Behind a machine's console with its keyboard drawer lies the electrical cabinet. The console is open underneath, so a wall must keep hands and dirt away from the electrics.

Datum: middle of the cabinet's front face at floor level; x right, y to the rear, z up.
- The wall spans 560 mm between two leg sheets.
- Its ends stand on two strips of sheet, which run from x = ±230 out to the legs and back to y = 190, with their top at z = 696.5. Between the strips the console is open; there the front door's header, a tube from y = 150 to 190, has its top at z = 695.
- The closed drawer and its slides reach y = 158.5 and z = 741.
- A heavy base plate starts at y = 80, with its underside at z = 770.
- The deck above has its underside at z = 853 and lifts off. Two ribs under it, 2 mm thick and 30 mm deep, run front to back at x = ±92.
- Cables cross in 16 mm grommets: two at x = 15 and 78, z = 709; four at x = 175 to 250, 25 mm apart, z = 772.

200 a year.

A flat wall can't do it: low down it has to stand behind the drawer, and high up in front of the base plate. So the sheet makes a step. It rises at y = 185, runs forward at z = 750 and rises again at y = 60. That leaves 25 mm behind the drawer, 20 mm under the base plate and 20 mm ahead of it.

It carries nothing, so 1.5 mm DC01 is enough, and the two bends stiffen it over the 560 mm. It is laser-cut with its six grommet holes, bent, and welded to the legs before painting.

The upper edge stops 1 mm under the deck, so the deck settles on its own supports and lifts off freely. The deck's ribs pass through two notches 4 mm wide, 1 mm clear of the rib on each side and below. Left open, these gaps would let dirt in over the upper edge and round the ribs. So a strip of soft foam, 10 mm thick and 42 mm high, is stuck along the wall's rear face after painting, standing 2 mm above the edge and slit where the ribs pass. The deck presses it down by 1 mm and still lifts off freely.

A straight lower edge would stand on the two strips and hang 1.5 mm above the door's header between them, and dirt would get in through this slit, 460 mm long. So between the strips the edge reaches 1.5 mm lower, as a tongue 459 mm wide that stands on the header. Beside each strip a gap of only 0.5 mm is left, so that the tongue drops in freely.

The model, in build123d:

```python
"""Bulkhead."""

from functools import cache
from build123d import *

def pm(half, about=0):
    """The two values that lie half to each side of about."""
    return (about - half, about + half)


def grid(first, second):
    return [(a, b) for a in first for b in second]


WIDTH = 800
HALF = WIDTH / 2
DECK_Z = 855
SHEET = 1.5
HEAVY_SHEET = 2
FRAME_TOP = DECK_Z - HEAVY_SHEET
TUBE = 40
LEG_WIDTH = 120
RECESS = 150
KNEE = HALF - LEG_WIDTH
RIB_H = 30
DECK_RIBS = pm(92)
CONSOLE_Z = 695
STRIP_X, STRIP_GAP = 230, 0.5  # the console is open between its two strips
BULKHEAD_Y, BULKHEAD_Z = (60, RECESS + TUBE - 5), 750  # shuts the electrics off from the console
DRAWER_WAYS, LOOM_WAYS = grid((15, 78), [709]), grid(range(175, 251, 25), [772])  # its grommets
GROMMET_D = 16
WAYS = {"+x": (1, 0, 0), "-x": (-1, 0, 0), "+y": (0, 1, 0), "-y": (0, -1, 0), "+z": (0, 0, 1), "-z": (0, 0, -1)}
UNDER = (Align.CENTER, Align.CENTER, Align.MAX)
CUT, CENTRE = Mode.SUBTRACT, [(0, 0)]


def spots(way, level, points=CENTRE):
    """Places on the face that looks along way; points give the other two coordinates."""
    k = "xyz".index(way[1])
    return [Plane((*p[:k], level, *p[k:]), x_dir=(1, 0, 0) if k else (0, 1, 0), z_dir=WAYS[way]).location for p in points]


def outline(points):
    """A sketch through corners (a, b), or (a, b, radius) where they are rounded."""
    if sum(p[0] * q[1] - q[0] * p[1] for p, q in zip(points, [*points[1:], points[0]])) < 0:
        points = points[::-1]
    with BuildSketch() as sketch:
        Polygon(*[p[:2] for p in points], align=None)
        for a, b, radius in (p for p in points if len(p) > 2):
            fillet(sketch.vertices().sort_by_distance((a, b, 0))[0], radius)
    return sketch.sketch


def bent(points, t):
    """The section of a bent sheet that lies to the left of points; a corner's third value is its outer radius."""
    ways = [(Vector(q[:2]) - Vector(p[:2])).normalized() for p, q in zip(points, points[1:])]
    right, left = [], []
    for p, before, after in zip(points, [ways[0], *ways], [*ways, ways[-1]]):
        both = before + after
        across = Vector(p[:2]) + Vector(-both.Y, both.X) * (t / (1 + before.dot(after)))
        outer, turn = p[2] if len(p) > 2 else 2 * t, before.cross(after).Z
        radii = [(), ()] if abs(turn) < 1e-9 else [(outer,), (outer - t,)][:: 1 if turn > 0 else -1]
        right.append((*p[:2], *radii[0]))
        left.append((across.X, across.Y, *radii[1]))
    return outline(right + left[::-1])


def along(axis, section, span, mode=Mode.ADD):
    """Extrudes a sketch along an axis, between the two values of span."""
    plane = {"x": Plane.YZ.offset(span[0]), "y": Plane.XZ.offset(-span[0]), "z": Plane.XY.offset(span[0])}[axis]
    extrude(plane * section, span[1] - span[0], dir=WAYS["+" + axis], mode=mode)


def block(x, y, z, mode=Mode.ADD):
    with Locations((sum(x) / 2, sum(y) / 2, sum(z) / 2)):
        Box(abs(x[1] - x[0]), abs(y[1] - y[0]), abs(z[1] - z[0]), mode=mode)


def drill(places, d, depth):
    with Locations(*places):
        Cylinder(d / 2, depth, align=UNDER, mode=CUT)


@cache
def make_bulkhead():
    """Steps from the front door's header up to the deck, ahead of the base plate."""
    # after painting, foam closes the upper edge and the notches
    (front, back), top = BULKHEAD_Y, FRAME_TOP - 1
    with BuildPart() as part:
        along("x", bent([(back, CONSOLE_Z), (back, BULKHEAD_Z), (front, BULKHEAD_Z), (front, top)], SHEET), pm(KNEE))
        for side in pm(1):  # the ends stand on the strips, the tongue between them on the header
            block((side * (STRIP_X - STRIP_GAP), side * KNEE), (back - SHEET, back), (CONSOLE_Z, CONSOLE_Z + SHEET), CUT)
        drill(spots("+y", back, DRAWER_WAYS) + spots("+y", front, LOOM_WAYS), GROMMET_D, SHEET)
        for x in DECK_RIBS:
            block(pm(HEAVY_SHEET, x), (front - SHEET, front), (top - RIB_H, top), CUT)
    return part.part


result = make_bulkhead()
```
